The electrical cabinet of our saw needs a floor that lets cables in from below. Positions are (x, y) in mm: x from the outside of the cabinet's back, y from its middle.

The shell round the floor is 2.5 mm sheet. Its inner faces are at x 2.5 and y ±777.5, with 2.5 mm radii in the corners. In front its lips end at x 423 and reach in to y ±755. The doors' foam, 12 mm wide, needs a face at x 423 between the lips. It starts 1 mm above the cabinet's lower edge. The doors' folded edge, 2 mm thick and flush with that lower edge, sinks 1.5 mm into it. An upright lock bar, y ±30, starts there 25 mm above the cabinet's lower edge.

Snap-in glands, for 20 mm holes and sheet up to 3 mm, go at (70, -545), (70, 590), (100, 735), (150, -735), (100, -735) and (45, 735). Four M22 sockets for the slurry tank, with 27 mm hexagon nuts, start at (240, -125) and follow every 40 mm toward +y. The floor carries only cables. Annual quantity 30.

The floor has to close the cabinet, seal against the doors and hold ten cable entries. It is 2.5 mm DC01, laser-cut and folded, then welded into the shell and powder-coated with it. That matches the shell's thickness for welding and suits the glands, which grip up to 3 mm.

The sheet lies inside the shell, against its back and sides, and its rear corners have the shell's 2.5 mm radius. In front, only the 1510 mm between the lips runs on to x 423. There the edge is folded up by 25 mm. The fold continues the lips as a seat for the foam, stiffens the long front edge, and ends just where the lock bar begins. The wings beside it stop 2.5 mm behind the lips, clear of their bends. This leaves a slot of 2.5 x 22.5 mm at each front corner, which would let dust in and is filled with polyurethane seam sealant after coating.

One thing is still open here. The foam has no firm seat under the doors' edge: the fold is round up to 5 mm above the cabinet's lower edge, and where the doors press, its face has fallen back by 1 to 2 mm. The doors' designer is asked to raise their lower edges by 6 mm, onto the flat, before floor and doors are made. Their fold then lies 6 to 8 mm above the cabinet's lower edge, where the strips that take the hinge screws inside the doors are in its way. These start at 5 mm, and their designer is asked to start them at 8.5 mm instead, which still leaves 2 mm of steel under the lowest M5 thread, at 13 mm.

Six holes are 20.2 mm for the glands and four are 22.5 mm for the sockets, because powder of 0.06 to 0.1 mm on each face narrows them. The gland holes are still 20 mm when coated. For the sockets, a 22 mm hole would be left with 21.8 to 21.9 mm, and an M22 thread, which measures up to 21.97 mm, would not go in; 22.5 mm leaves at least 22.3 mm. At 40 mm pitch the nuts, 31 mm over their corners, keep about 9 mm between them.

The model, in CadQuery, has the holes as they are cut, before coating, and leaves out the sealant:

```python
"""Cabinet floor. x is 930 mm more here than in the brief, and the floor's underside lies at z = 810."""

import math
import cadquery as cq

FRAME_L = 930
FRAME_HALF = 780
SOCKET_HOLE = 22.5  # an M22 thread still passes when it is coated
CABINET_X, CABINET_Z, CABINET_T, CABINET_LIP = (FRAME_L, 1353), (810, 2580), 2.5, 25
GLAND_HOLE = 20.2  # 20 when coated
FLOOR_GLANDS = [(1000, -545), (1000, 590), (1030, 735), (1080, -735), (1030, -735), (975, 735)]  # oil pumps, oil cooler and its alarm, the chiller's set point and supply
FLOOR_SOCKETS = [(1170, -125 + 40 * k) for k in range(4)]  # for the tank: cooling pump, supply pump, sensors, stirrer


def cabinet_end(z):
    """The floor's sheet without its holes: its underside lies at z, and its front edge is folded up."""
    back, lip = CABINET_X[0] + CABINET_T, FRAME_HALF - CABINET_LIP
    front = CABINET_X[1]
    bend = front - 2 * CABINET_T  # where the flat sheet ends and the bend begins
    middle = z + 2 * CABINET_T  # height of the bend's axis
    outer, inner = 2 * CABINET_T * math.sqrt(0.5), CABINET_T * math.sqrt(0.5)

    sheet = (
        cq.Workplane("XY", origin=(back, 0, z))
        .box(bend - back, 2 * (FRAME_HALF - CABINET_T), CABINET_T, centered=(False, True, False))
        .edges("|Z")
        .fillet(CABINET_T)
    )
    flange = (
        cq.Workplane("XZ")
        .moveTo(bend, z)
        .threePointArc((bend + outer, middle - outer), (front, middle))
        .lineTo(front, z + CABINET_LIP)
        .lineTo(front - CABINET_T, z + CABINET_LIP)
        .lineTo(front - CABINET_T, middle)
        .threePointArc((bend + inner, middle - inner), (bend, z + CABINET_T))
        .close()
        .extrude(lip, both=True)
    )
    return sheet.union(flange)


floor = cabinet_end(CABINET_Z[0])
for d, points in ((GLAND_HOLE, FLOOR_GLANDS), (SOCKET_HOLE, FLOOR_SOCKETS)):
    holes = (
        cq.Workplane("XY", origin=(0, 0, CABINET_Z[0]))
        .pushPoints(points)
        .circle(d / 2)
        .extrude(CABINET_T)
    )
    floor = floor.cut(holes)

result = floor
```
